Design the air casing of a truck turbocharger, 20,000 a year. It guides air through the wheel and collects it at 2 bar and about 165 °C. Distances run from the clamping ring's face toward the intake; x and y are seen from the exhaust end, y up.

- Bearing housing: disc 173.84 mm across, 10.5 mm thick from the datum, with an O-ring on its rim.
- Clamping ring: eight M6 bolts on a 186 mm circle, the first at 238.5°, then every 43°.
- Wheel: 99 mm at the rim, its shroud edge at 16 mm; a 12.5 mm curve to a 67 mm inducer, whose blades start at 46 mm. Running gap 0.3 to 0.8 mm.
- Intake: 100 mm hose on the axis.
- Outlet: 75.5 mm V-band flange with 20° flank, facing down, 129 mm below the axis, at x = −63 and 31 mm from the datum.
- A 1/8 inch pipe tapping for boost air, near x = −54, y = −60.
- Surge should come late.

The scroll is a closed, curving room, so it needs a core. I cast the housing in A356 in a gravity die round one sand core, with 5 mm walls, and mill the fits.

Air leaves the wheel through a 6 mm diffuser out to 74 mm radius. It enters a scroll whose bore grows from 9 to 22 mm radius over 270°, then a pipe that widens to 26 mm radius. The shroud follows the wheel at 0.5 mm.

To delay surge, a 3 mm slot opens 7 mm behind the blades' leading edge into a ring passage round the inducer, so air can recirculate. Four ribs hold the inner sleeve.

The recess is 10.35 mm deep, so the disc stands 0.15 mm proud and the bolts clamp it. Boost pushes with 0.2 × π/4 × 174² = 4.8 kN, about 600 N for each M6. The threads are 14 mm deep, as aluminium is soft.

The model, in build123d:

```python
"""Compressor housing. Z is the wheel's axis and points to the exhaust end. The clamping ring's face lies at Z = -180 (BRACKET_Z), and the intake is toward -Z."""

import math
from functools import cache
from build123d import *

AXIS_HEIGHT = 129
DRAFT = 1
NIP = 0.15  # the bearing housing's disc stands proud of its recess, so that the bolts clamp it
BRACKET_Z = -180
C_BOLT_PCD, C_BOLT_ANGLES = 186, [238.5 + 43 * k for k in range(8)]  # with a wider gap over the air outlet
C_MID, C_WALL, C_RING_D, C_BOSS_D, C_BOSS_BLEND = -211, 5, 186, 14, 4
C_SCROLL = [(270, 82, 14), (315, 80, 16), (360, 78, 18), (405, 77, 20), (450, 76, 22), (495, 75, 24.5), (540, 75, 27)]  # angle, radius, half thickness
C_PIPE = [(-73.5, -30, 28), (-70.5, -58, 29), (-67, -88, 30), (-63, -120, 31)]  # x, y, half thickness
VBAND_D, VBAND_NECK_D, VBAND_LIP, VBAND_ANGLE = 75.5, 66, 2.6, 20  # V-band clamp flange
SNOUT_Z, SNOUT_D, SNOUT_BORE, HOSE_SEAT_D, BEAD_Z = -268, 102, 90, 100, -263  # 100 mm intake hose
SLEEVE_Z, SLEEVE_D, BLEED_Z, BLEED_W = -245, 78, -219, 3
PAD_X, PAD_Y, PAD_Z = (-82, -44), (-89, -32), -242.5
ELBOW_AT, ELBOW_ANGLE = (-54, -60), 115
DISC_D = 174
DISC_Z = -190.5
INDUCER_D = 67
IMPELLER_TIP_Z = -196
TIP_GAP = 0.5
C_FACE = BRACKET_Z - NIP
UP = Rot(-90, 0, 0)  # turns a piece's Z to Y
FLIP = Rot(180, 0, 0)
ELBOW = Pos(*ELBOW_AT, PAD_Z) * Rot(0, 0, ELBOW_ANGLE)
BASE = (Align.CENTER, Align.CENTER, Align.MIN)


def polar(r, angle, centre=(0, 0)):
    return centre[0] + r * math.cos(math.radians(angle)), centre[1] + r * math.sin(math.radians(angle))


def tan(angle):
    return math.tan(math.radians(angle))


def outline(corners):
    """The face inside corners (x, y) or (x, y, radius)."""
    face = Face(Wire.make_polygon([c[:2] for c in corners]))
    for x, y, radius in (c for c in corners if len(c) > 2):
        face = face.fillet_2d(radius, [face.vertices().sort_by_distance((x, y))[0]])
    return face if face.normal_at().Z > 0 else -face


def turned(corners):
    """Corners (r, z) or (r, z, radius), revolved about Z."""
    with BuildPart() as body:
        with BuildSketch(Plane.XZ):
            add(outline(corners))
        revolve(axis=Axis.Z)
    return body.part


def disc(d, z0, z1, at=(0, 0)):
    return Solid.make_cylinder(d / 2, abs(z1 - z0), Plane((*at, min(z0, z1))))


def drilled(d, depth, thread=0, thread_depth=0, mouth=0):
    """A hole down from Z = 0: countersunk mouth, thread, drilled depth and drill point."""
    top = max(d, thread) / 2
    start = [(mouth / 2, 0), (top, top - mouth / 2)] if mouth else [(top, 0)]
    tapped = [(top, -thread_depth), (d / 2, -thread_depth)] if thread else []
    return turned([(0, 0), *start, *tapped, (d / 2, -depth), (0, -depth - d / 2 * tan(20))])


M6_HOLE = (5, 16.5, 6, 14, 7)


def drafted(face, z0, z1, angle=DRAFT):
    """A prism that has face as its outline at z1, and widens toward z0."""
    wide = face.outer_wire().offset_2d(abs(z1 - z0) * tan(angle), kind=Kind.INTERSECTION)
    return Solid.make_loft([Pos(0, 0, z0) * wide, Pos(0, 0, z1) * face.outer_wire()])


def compressor_scroll(wall=0, past=0):
    """The scroll, which runs on into the outlet pipe; its room starts one wall later than its skin."""
    (start, centre, r), *others = C_SCROLL
    stations = [(start + math.degrees(wall / (centre - r)), centre, r), *others]
    rings = [Wire.make_circle(r - wall, Plane((*polar(centre, a), C_MID), (0, 0, 1), (*polar(1, a + 90), 0))) for a, centre, r in stations]
    pipe = C_PIPE[:-1] + [(C_PIPE[-1][0], C_PIPE[-1][1] - past, C_PIPE[-1][2])]
    rings += [Wire.make_circle(r - wall, Plane((x, y, C_MID), (0, 0, 1), (0, -1, 0))) for x, y, r in pipe]
    return Solid.make_loft(rings)


OUTLET = Pos(C_PIPE[-1][0], -AXIS_HEIGHT, C_MID) * UP


@cache
def compressor_outside(stock=0):
    """The compressor housing without its passages; stock lies on the machined faces."""
    face, neck, rim, lip, seat = C_FACE + stock, VBAND_NECK_D / 2, VBAND_D / 2 + stock, VBAND_LIP + stock / 2, HOSE_SEAT_D / 2
    with BuildPart() as body:
        add(compressor_scroll())
        with Locations([(*polar(C_BOLT_PCD / 2, a), C_MID) for a in C_BOLT_ANGLES]):
            Cone(C_BOSS_D / 2 + 0.7, C_BOSS_D / 2, face - C_MID, align=BASE)
        fillet([e for e in body.edges(Select.NEW) if (e @ 0).X < C_BOSS_D - C_BOLT_PCD / 2], C_BOSS_BLEND)  # the boss that stands on the outlet pipe
        add(turned([(0, face), (C_RING_D / 2, face), (C_RING_D / 2 + 1, C_MID), (C_RING_D / 2 - 0.5, C_MID - 7, 5), (SLOT_R[0] - 4, C_MID - 7, 3), (SLOT_R[0] - 9, C_MID - 0.5, 3),
                    (SNOUT_D / 2 + 1.2, C_MID - 0.5, 3), (SNOUT_D / 2, SLEEVE_Z), (seat, SLEEVE_Z - 1), (seat, BEAD_Z + 2), (SNOUT_D / 2 + 0.5, BEAD_Z, 2), (seat - 1, SNOUT_Z), (0, SNOUT_Z)]))
        with Locations(OUTLET):
            add(turned([(0, -stock), (rim, -stock), (rim, lip), (neck, lip + (rim - neck) * tan(VBAND_ANGLE)), (neck, 7.5), (neck - 3, 10.5), (0, 10.5)]))
        add(drafted(outline([(PAD_X[0], PAD_Y[0], 2), (PAD_X[1], PAD_Y[0], 2), (PAD_X[1], PAD_Y[1], 2), (PAD_X[0], PAD_Y[1], 2)]), C_MID - 2, PAD_Z, 2))
    return body.part


DIFFUSER_Z = IMPELLER_TIP_Z - TIP_GAP
SHROUD_R = INDUCER_D / 2 + TIP_GAP
SHROUD_BEND = 12 + TIP_GAP
SLOT_R = (75, 83)


@cache
def compressor_passages(stock=0, past=1):
    """Inlet, ring passage, wheel room, diffuser, scroll and outlet; stock lies on the machined faces."""
    shroud, wall, pilot = SHROUD_R - stock, DIFFUSER_Z + stock, DISC_D / 2 - stock
    with BuildPart() as room:
        add(compressor_scroll(C_WALL, past=AXIS_HEIGHT + C_PIPE[-1][1] + past))
        add(turned([(0, BRACKET_Z + 9), (DISC_D / 2 + 4.5, BRACKET_Z + 9), (DISC_D / 2 + 4.5, DISC_Z - C_WALL, 3), (SLOT_R[0], DISC_Z - C_WALL), (SLOT_R[0], DIFFUSER_Z - C_WALL), (0, DIFFUSER_Z - C_WALL)]), mode=Mode.SUBTRACT)
        with Locations([(*polar(C_BOLT_PCD / 2, a), BRACKET_Z - 8) for a in C_BOLT_ANGLES]):
            add(turned([(0, 0), (6.5, 0), (6.5, -13, 4), (0, -13)]), mode=Mode.SUBTRACT)
        add(turned([(0, BRACKET_Z + past), (pilot, BRACKET_Z + past), (pilot, DISC_Z + stock), (SLOT_R[1], DISC_Z + stock), (SLOT_R[1], C_MID - 2, 3), (SLOT_R[0] - 1, C_MID - 2, 3), (SLOT_R[0] - 1, wall),
                    (shroud, wall, SHROUD_BEND - TIP_GAP + stock), (shroud, SLEEVE_Z), (SLEEVE_D / 2, SLEEVE_Z), (SLEEVE_D / 2, BLEED_Z + 10, 2.5), (SNOUT_BORE / 2, BLEED_Z + 10, 2.5), (SNOUT_BORE / 2, SNOUT_Z - past), (0, SNOUT_Z - past)]))
        with Locations((0, 0, SLEEVE_Z + 2)), PolarLocations((SLEEVE_D + SNOUT_BORE) / 4, 4, 45):
            Box(10, C_WALL, BLEED_Z + 9 - SLEEVE_Z, align=BASE, mode=Mode.SUBTRACT)
    return room.part


ELBOW_HOLE = (8.8, 20, 9.73, 10, 10.5)

with BuildPart() as housing:
    add(compressor_outside())
    add(compressor_passages(), mode=Mode.SUBTRACT)
    add(turned([(0, C_FACE), (DISC_D / 2 + 1, C_FACE), (DISC_D / 2, C_FACE - tan(60)), (0, C_FACE - tan(60))]), mode=Mode.SUBTRACT)
    add(disc(SLEEVE_D + 2, BLEED_Z - BLEED_W / 2, BLEED_Z + BLEED_W / 2), mode=Mode.SUBTRACT)
    with Locations([(*polar(C_BOLT_PCD / 2, a), C_FACE) for a in C_BOLT_ANGLES]):
        add(drilled(*M6_HOLE), mode=Mode.SUBTRACT)
    with Locations(ELBOW * FLIP):
        add(drilled(*ELBOW_HOLE), mode=Mode.SUBTRACT)

result = housing.part
```
